- Holds one end of a gantry's base rail down on a bench, with M6 screws put in from above while the rail is in place.
- Datum: the middle of the foot's place under the rail, at the rail's underside.
- Rail: flat underside 40 mm wide, widening to 43 mm at 7 mm up. The foot has to keep it from shifting sideways.
- Threads in the rail: two M5 on its centre line, 22.5 mm either way from the datum. They start 2 mm above the underside and are 4 mm deep.
- The rail ends 30.5 mm from the datum. A motor plate starts there, just outside the rail's side, and hangs 2 mm below the underside. It must stay at least 5 mm off the bench, and the foot must not reach it.
- Load: about 250 N down, 50 N up.
- Dry workshop; 320 wanted yearly.

The motor plate needs at least 7 mm of height; I take 10 mm, which leaves it 8 mm off the bench. That height also lets the M5 heads sink 6 mm from below and still leaves 4 mm of metal under them. An M5 × 10 screw then reaches 6 mm into the rail, just through the thread.

A channel 40.6 mm wide and 1 mm deep runs along the top. The rail is about 40.4 mm wide at that height, so the channel's edges hold it sideways with little play.

The bench screws must pass beside the rail. Their 6.6 mm holes lie 27.5 mm off the centre line, which puts a 10 mm screw head 1 mm clear of the rail's widest part. That leads to a plate of 60 × 68 mm, whose end stops 0.5 mm short of the motor plate.

The loads are small for such a block. It is milled from 6061-T6 plate in two set-ups, one from each face, and anodised black.

The part in FreeCAD (millimetres):

```python
"""Foot. The origin is the middle of its underside, on the bench; the brief's datum, at the rail's underside, lies at z = 10."""

import FreeCAD as App
import Part
from FreeCAD import Vector

clear_of = {3: 3.4, 4: 4.5, 5: 5.5, 6: 6.6}
sink_of = {4: 7.6, 5: 9.5}
foot_length = 60
foot_width = 68
foot_height = 10
foot_seat_width = 40.6
foot_hole_x, foot_hole_y = 20, 27.5
seat_depth = 1
plate_radius = 4
slot_screw_grip = 4
nut_pitches = (22.5, 9)
nut_holes = [(side * x, 0) for x in nut_pitches for side in (-1, 1)]
foot_holes = [(a * foot_hole_x, b * foot_hole_y) for a in (-1, 1) for b in (-1, 1)]
foot_screws = nut_holes[:2]
DOWN = Vector(0, 0, -1)
UP = Vector(0, 0, 1)


def drill(shape, places, d, depth, direction):
    """Holes that go in the given direction from each place."""
    return shape.cut([Part.makeCylinder(d / 2, depth, p, direction) for p in places])


def counterbore(shape, places, d, sink, depth, direction):
    """Holes for the cap screw of that thread."""
    shape = drill(shape, places, clear_of[d], depth, direction)
    return drill(shape, places, sink_of[d], sink, direction)


def at_height(points, z):
    return [Vector(x, y, z) for x, y in points]


top = foot_height + seat_depth
foot = Part.makeBox(foot_length, foot_width, top, Vector(-foot_length / 2, -foot_width / 2, 0))
foot = foot.makeFillet(plate_radius, [e for e in foot.Edges if e.BoundBox.ZLength > top / 2])
foot = foot.cut(
    Part.makeBox(
        foot_length,
        foot_seat_width,
        seat_depth,
        Vector(-foot_length / 2, -foot_seat_width / 2, foot_height),
    )
)
foot = drill(foot, at_height(foot_holes, top), clear_of[6], top, DOWN)
foot = counterbore(foot, at_height(foot_screws, 0), 5, foot_height - slot_screw_grip, top, UP)

result = foot.removeSplitter()
Part.show(result)
```
